Please design the end stop that keeps a nut from running off a hand-turned M10 adjusting screw. Datum: the screw's lower end, a flat face 8 mm across, tapped M5 with 9 mm of thread.

The nut is a 16 mm bronze pin lying across the screw, which passes through its middle. It sits in a fork whose tines are 16 mm apart, and your part has to pass between those tines as the screw moves. A user may wind the knob hard against the stop: 3 N m on it gives about 1.5 kN along the screw. Nothing should stick out below that could catch a sleeve. 150 a year.

A thick washer is enough. At 15 mm across it clears the tines by 0.5 mm each side and stands 2.5 mm out past the M10 thread all round, so the nut cannot get by.

It meets the round nut only along its crown, on about 2 mm at each side of the thread. That is little, but the stop is touched only at the end of the adjustment.

The thickness is 5 mm. An M5 countersunk head sinks 2.9 mm into it, which leaves 2.1 mm of solid washer under the cone and nothing to catch below. The M5 screw sees 1,500 / 14.2 mm² = 106 MPa. As the knob is wound against the stop, the washer also rubs on the nut, about 6 mm from the axis, and that turns the M5 the way it unscrews: at a friction of 0.15, 1,500 × 0.15 × 6 = 1,350 N mm, or 1.4 N m. So the M5 is tightened firmly, with medium thread locker.

Free-cutting steel suits a part that is drilled, countersunk and parted off the bar in one go.

CAD program (CadQuery, mm):

```python
"""Keeper, drawn upside down: z = 0 lies on the screw's end face, and z runs down from there to the countersunk side."""

import cadquery as cq

LEAD = 0.5  # lead-in chamfer
CLEAR = {3: 3.4, 4: 4.5, 5: 5.5, 6: 6.6, 8: 9, 10: 11, 12: 13.5}
SINK = 2.24  # ISO 10642 head, in diameters
KEEPER_D = 15
KEEPER_T = 5

d = KEEPER_D
thickness = KEEPER_T
screw = 5

result = (
    cq.Workplane("XY")
    .circle(d / 2)
    .extrude(thickness)
    .faces("<Z")
    .edges()
    .chamfer(LEAD)
    .faces(">Z")
    .edges()
    .chamfer(1)
    .faces(">Z")
    .workplane()
    .cskHole(CLEAR[screw], SINK * screw, 90)
)
```
